- Top cover of a racing quadcopter, between its two sides, from y -45 to 67. It comes off for repairs and carries a satellite pod of under 30 g. Sun, 10 to 40 °C, shocks of 10 g.
- Datum: middle plane, craft's centre (y, aft), ground (z); mm.
- Side plates: inner faces at z 72 are ±22.5 at y -26 and ±16 at y 44. They close aft by 5.3° and lean in by 6°.
- Slots in them: 2.6 high round z 73, for tabs at y -26 and 44, open for 18 mm ahead of those places.
- Cross braces: 1.5 mm steel, hooked into the same slots 0.15 behind the tabs. They keep the sides from spreading, and the tabs keep them in.
- Rear panel: the canopy's rear end lies on its arched top, which is cut flat at z 77.7 in the middle.
- Nose: fitted afterward from the front, and meets the canopy at y -45. Its roof is 1.5 thick, with its top at z 83.1.
- Pod's foot: 12.8 x 20.3, at z 84.5, screws at y -1.6 and 8.8. Its lead, with a plug that needs 8.2 x 4, passes at y 3.6.
- Propeller tips pass beside it, above z 86.
- 5,000 a year.

The sides widen toward the front, and I use that in place of screws. Four tabs, 5.8 mm long and 2 mm high, reach at most 1.8 mm into the slots. Pushed 20 mm forward, the canopy gains 20 x tan 5.3° = 1.9 mm on each side, which frees the tabs. It doesn't lift straight out from there, as the sides lean in: it must go on forward by tan 6° / tan 5.3° = 1.13 mm for each millimetre that it rises, until the tabs are over the plates. Home, it is held down at four places.

At the front a tongue 8 mm wide reaches 3 mm under the nose's roof. The nose holds that end down and, being fitted afterward, keeps the canopy from sliding forward.

The shell is 1.5 mm thick and arched, with its crest at z 84.4, below the propellers. Its edges follow the plates with 0.05 mm of clearance. Under the pod's foot it has a flat seat, 2.4 mm thick, with two screw holes and the lead's slot.

I mould it in ASA, which keeps its colour and toughness in the sun. The tabs stand on short roots that grow out of the shell.

The model, in build123d:

```python
"""Canopy."""

import functools
import math
from build123d import *

DRAFT = 1.0
CLEAR = 2.4
WALL = 1.5
SIDE_X, TAPER, LEAN = 35.7, 5.3, 6.0
PLATE, GAP = 2, 4
STACK = 2 * PLATE + GAP
CANOPY_TABS, CANOPY_TAB, CANOPY_TAB_Z, CANOPY_TAB_H = (-26, 44), 6, 72, 2
SEAM_Y = -45
CANOPY = [(y, half, 20, 50.5, top, 2.35, 2.35) for y, half, top in ((SEAM_Y + 0.2, 31.2, 83.1), (-28, 33, 84.2), (-8, 35, 84.4), (15, 37, 83.9), (40, 38, 82.5), (67.5, 38, 79.8))]
TONGUE, TONGUE_HALF = [(SEAM_Y + y, z) for y, z in ((-3, 79.7), (2.4, 79.7), (2.6, 82.3), (0.2, 82.3), (0.2, 81.2), (-3, 80.9))], 4
PEDESTAL_Z = 84.5
PEDESTAL_SCREWS, PEDESTAL_WIRE, PEDESTAL_SLOT = (-1.6, 8.8), 3.6, (8.2, 4)  # the slot passes a six-way JST SH plug


def outline(points, radius=0.0):
    """A flat polygon, its corners rounded."""
    points = list(points)
    if sum(a[0] * b[1] - b[0] * a[1] for a, b in zip(points, points[1:] + points[:1])) < 0:
        points.reverse()
    with BuildSketch() as sketch:
        Polygon(*points, align=None)
        if radius:
            fillet(sketch.vertices(), radius)
    return sketch.sketch


def oblong(x0, x1, y0, y1, radius=0.0):
    return outline([(x0, y0), (x1, y0), (x1, y1), (x0, y1)], radius)


def block(x0, x1, y0, y1, z0, z1):
    return Solid.make_box(abs(x1 - x0), abs(y1 - y0), abs(z1 - z0), Plane((min(x0, x1), min(y0, y1), min(z0, z1))))


def rise(run, degrees):
    return run * math.tan(math.radians(degrees))


def level(z):
    return Plane.XY.offset(z)


def side(hand, depth=0.0):
    """The plane of the left (1) or right (-1) side at a depth. x runs aft, y up, and z toward the craft's left."""
    taper, lean = math.tan(math.radians(TAPER)), math.tan(math.radians(LEAN))
    return Plane((hand * SIDE_X, 0, 0), x_dir=(-hand * taper, 1, 0), z_dir=(1, hand * taper, hand * lean)).offset(-hand * depth)


def outward(hand):
    return side(hand).z_dir * hand


def side_x(y, z, depth):
    """How far from the middle a side's layer lies."""
    return SIDE_X - rise(y, TAPER) - rise(z, LEAN) - depth / side(1).z_dir.X


def beyond_side(hand, depth):
    """All that lies outside the side at a depth."""
    return Solid.extrude((side(hand, depth) * oblong(-150, 150, -50, 150)).face(), outward(hand) * 60)


def oval(y, half, bottom, widest, top, above, below):
    """A section of the nose or canopy."""
    points = []
    for k in range(24):
        c, s = math.cos(math.pi * (k - 6) / 12), math.sin(math.pi * (k - 6) / 12)
        fullness, high = (above, top - widest) if s > 0 else (below, widest - bottom)
        r = (abs(c) ** fullness + abs(s) ** fullness) ** (-1 / fullness)
        points.append(Vector(half * r * c, y, widest + high * r * s))
    return Wire([Edge.make_spline(points, periodic=True, parameters=list(range(25)))])


@functools.cache
def canopy_body(inset=0.0):
    """The solid under the canopy, or the room inside it, which runs out at both ends."""
    ends = {0: -inset, len(CANOPY) - 1: inset}
    return Solid.make_loft([oval(y + ends.get(k, 0), half - inset, bottom + inset, widest, top - inset, *fullness)
                            for k, (y, half, bottom, widest, top, *fullness) in enumerate(CANOPY)])


with BuildPart() as part:
    add(canopy_body() & block(-30, 30, -50, 70, 66, 90))
    add(canopy_body(WALL), mode=Mode.SUBTRACT)
    for hand in (1, -1):
        for y in CANOPY_TABS:
            x = side_x(y, CANOPY_TAB_Z, STACK)
            root = Solid.extrude_taper((level(86) * oblong(hand * (x - 2.9), hand * 30, y - CANOPY_TAB / 2 - 0.2, y + CANOPY_TAB / 2 + 0.2)).face(), (0, 0, CANOPY_TAB_Z - 86), DRAFT)
            add(root & canopy_body(WALL / 2))
        add(beyond_side(hand, STACK + 0.05), mode=Mode.SUBTRACT)
        for y in CANOPY_TABS:
            x = side_x(y, CANOPY_TAB_Z + CANOPY_TAB_H, STACK)
            add(block(hand * (x - WALL), hand * (x + WALL), y - CANOPY_TAB / 2 + 0.1, y + CANOPY_TAB / 2 - 0.1, CANOPY_TAB_Z, CANOPY_TAB_Z + CANOPY_TAB_H))
    # Tongue under the nose
    extrude(Plane.YZ.offset(-TONGUE_HALF) * outline(TONGUE), 2 * TONGUE_HALF)
    # Seat of the pedestal
    extrude(level(PEDESTAL_Z - 2.4) * oblong(-5.2, 5.2, -8, 11.6, 1), 2.4)
    with BuildSketch(level(PEDESTAL_Z)):
        with Locations(*[(0, y) for y in PEDESTAL_SCREWS]):
            Circle(CLEAR / 2)
        with Locations((0, PEDESTAL_WIRE)):
            RectangleRounded(*PEDESTAL_SLOT, 0.8)
    extrude(amount=-4, mode=Mode.SUBTRACT)

result = part.part
```
